Four of these stand on the arms of a chuck that spins a 300 mm wafer at up to 2000 rpm in hot cleaner and water; each supports the wafer's edge, centres it as it is laid down, and carries the pivot of a clamping lever. Measured from the spindle's axis and the arm's top face, the wafer's underside lies 36 mm up and only its outer 5 mm may be touched; the lever is 6 mm thick, turns on a 3 mm pin at radius 153, 10 mm up, has a heel 7 mm below the pin, and its finger meets the wafer's edge at radius 150. The pin is knurled to 3.1 mm over 5 mm at one end, which holds it in the rest. The arm is 20 mm wide, ends at radius 162 and has two 3.4 mm screw holes at radius 144, 13 mm apart; at full speed the lever pulls its pin outward with about 70 N, 50 N by its own mass and 20 N from the wafer that it grips. With two chucks in a machine, 96 are needed a year.

PEEK stands the hot cleaner, is kind to the wafer and is light, which counts at 2000 rpm: the rest weighs about 15 g and pulls outward with 0.015 x 209² x 0.151 = 99 N. Each is milled on its side from solid.

A level shoulder begins at radius 147, so it touches only the outer 3 mm of the wafer. Further in, the top falls away. Outside, a slope rises 4 mm and guides a wafer that comes down off centre.

A slot of 6.1 mm for the lever splits the rest into two cheeks and guides the lever with 0.05 mm on each side. The 2 mm floor that joins them leaves 1 mm under the lever's heel.

Two M3 threads hold the rest from below, in the middle of the cheeks' thickness. They sit near its inner end, 18 mm from the outer edge about which it would tip, so they share only (99 x 18 + 70 x 10) / 18 = 138 N of lift. Across, they hold the whole outward pull of 99 + 70 = 169 N. In holes of 3.4 mm only their clamping keeps the rest from sliding outward: at a friction of 0.15 that takes 169 / 0.15 = 1127 N, about 565 N each, so they are tightened to 0.35 N m. With 6 mm of screw in the PEEK, its thread then bears 565 / (3.14 x 3 x 6 / 2) = 20 MPa in shear, of the 50 or so that it can.

The model, in OpenSCAD:

```openscad
// Wafer rest.
// About the lever's pivot, with X outward: a shoulder and a centring slope on each side of the lever's slot.
// The spider is the chuck's four arms. SPIDER_TOP, LEVER_Z and WAFER_Z count from the machine's deck, 214 below the arms' top face.

$fn = 96;
eps = 0.01;

PITCH = 0.5;     // M3
TAP_RUNOUT = 2;  // pitches of drilled hole under a blind thread
WAFER_D = 300;
WAFER_Z = 250;
SPIDER_TOP = 214;
REST_SCREW_X = 144;
REST_SCREW_Y = 6.5;
LEVER_PIVOT = 153;
LEVER_Z = 224;
LEVER_T = 6;
LEVER_SLOT = LEVER_T + 0.1;
REST_FLOOR = 2;
REST_EYE = 3;
REST_W = 20;

foot = SPIDER_TOP - LEVER_Z;
seat = WAFER_Z - LEVER_Z;
edge = WAFER_D / 2 - LEVER_PIVOT;

// Blind thread upwards from z = 0, with the tap drill's hole under it.
module tapped(d, depth, pitch) {
    translate([0, 0, -eps])
        cylinder(d = d, h = depth + eps);
    translate([0, 0, -eps])
        cylinder(d = d - pitch, h = depth + TAP_RUNOUT * pitch + eps);
}

module outline() {
    // rounds the one inner corner, at the foot of the centring slope
    offset(r = -3) offset(delta = 3)
        polygon([
            [-13, foot],
            [9, foot],
            [9, seat + 4],
            [edge + 4.5, seat + 4],
            [edge + 2, seat],
            [edge - 3, seat],
            [-13, seat - 4]
        ]);
}

module wafer_rest() {
    difference() {
        rotate([90, 0, 0])
            linear_extrude(height = REST_W, center = true)
                outline();

        // lever's slot
        translate([-13 - eps, -LEVER_SLOT / 2, foot + REST_FLOOR])
            cube([22 + 2 * eps, LEVER_SLOT, seat + 4 - foot - REST_FLOOR + eps]);

        // pivot's eye
        rotate([90, 0, 0])
            cylinder(d = REST_EYE, h = REST_W + 2 * eps, center = true);

        // screws from the spider
        for (y = [-REST_SCREW_Y, REST_SCREW_Y])
            translate([REST_SCREW_X - LEVER_PIVOT, y, foot])
                tapped(3, 8, PITCH);
    }
}

wafer_rest();
```
